Each of a drone's four folding arms turns on one of these, so 240,000 are needed a year. From the face of an M1.6 brass insert, 2.5 mm long, in the frame, the pin passes a DIN 6799 clip of size 1.9 (0.5 mm thick, starting at 0.4 mm), the arm's 2.7 mm bore from 1.1 mm, and a spring, cam and seat that end at 12.1 mm; it holds this stack together before and after it is fitted. The spring pulls on it with up to 33 N, the arm swings 120° on it in grease, it is tightened with 0.1 N m from the far end, and the room there is 4.3 mm across and 1.3 mm deep.

The pin has to be axle, screw and holder of the spring stack at once, so it is a shoulder screw. Its 2.5 mm shank is 12.1 mm long. The shoulder seats on the insert, so tightening never clamps the arm.

The head, 4.0 × 1.0 mm with a cross recess, holds the seat. A 1.9 mm groove, 0.4 mm from the shoulder, takes the clip that keeps the set together in the loose arm.

The weakest place is the 1.15 mm neck behind the thread. The spring puts only 32 MPa there, but tightening pulls with about 0.1 / (0.2 × 0.0016) = 310 N, or 300 MPa, and adds twist. That calls for bolt steel hardened to class 8.8.

At this number the blank is headed in two blows and the thread rolled; only the groove and the neck are turned. The pin is blackened.

CAD program (CadQuery, mm):

```python
"""Hinge pin. Its shoulder seats on the insert, which frees the knuckle from the clip; a dry patch on the M1.6 thread locks it."""

import cadquery as cq

KNUCKLE_H = 8.8
PLAY = 0.2
PIN_D, PIN_HEAD, PIN_THREAD, PIN_NECK = 2.5, (4.0, 1.0), 2.4, (1.15, 0.5)  # a shoulder screw, whose head and thread take the spring's force
CLIP_GROOVE = 1.9
CLIP_SLOT = 0.55
CLIP_T = 0.5
CLIP_COLLAR = 0.4
PIN_SEAT = KNUCKLE_H + PLAY + CLIP_T + CLIP_COLLAR
KEY_DEPTH = 2.0
PIN_FROM = -PLAY - KEY_DEPTH
THREAD_D = 1.6
THREAD_PITCH = 0.35
RECESS_DEPTH = 0.7
THREAD_BLANK = THREAD_D - 0.65 * THREAD_PITCH


def hinge_pin_profile(rolled=True):
    """Along z from its shoulder to its head; as headed, the tip is a plain blank and the clip has no groove."""
    r, long, (head, high), (neck, wide) = PIN_D / 2, PIN_SEAT - PIN_FROM, PIN_HEAD, PIN_NECK
    tip = [(THREAD_D / 2, -PIN_THREAD), (THREAD_D / 2, -wide), (neck / 2, -wide), (neck / 2, 0)] if rolled else [(THREAD_BLANK / 2, -PIN_THREAD), (THREAD_BLANK / 2, 0)]
    z0, z1 = CLIP_COLLAR, CLIP_COLLAR + CLIP_SLOT
    groove = [(r, z0), (CLIP_GROOVE / 2, z0), (CLIP_GROOVE / 2, z1), (r, z1)] * rolled
    return [(0, -PIN_THREAD), *tip, (r - 0.15, 0), (r, 0.15), *groove, (r, long), (head / 2, long), (head / 2, long + high - 0.2), (head / 2 - 0.2, long + high), (0, long + high)]


def cross_recess(arm_length=1.1, half_width=0.28):
    a, w = arm_length, half_width
    return [(a, w), (w, w), (w, a), (-w, a), (-w, w), (-a, w), (-a, -w), (-w, -w), (-w, -a), (w, -a), (w, -w), (a, -w)]


pin = cq.Workplane("XZ").polyline(hinge_pin_profile()).close().revolve(360, (0, 0, 0), (0, 1, 0))
recess = (
    cq.Workplane("XY")
    .workplane(offset=PIN_SEAT - PIN_FROM + PIN_HEAD[1])
    .polyline(cross_recess())
    .close()
    .extrude(-RECESS_DEPTH)
)

result = pin.cut(recess)
```
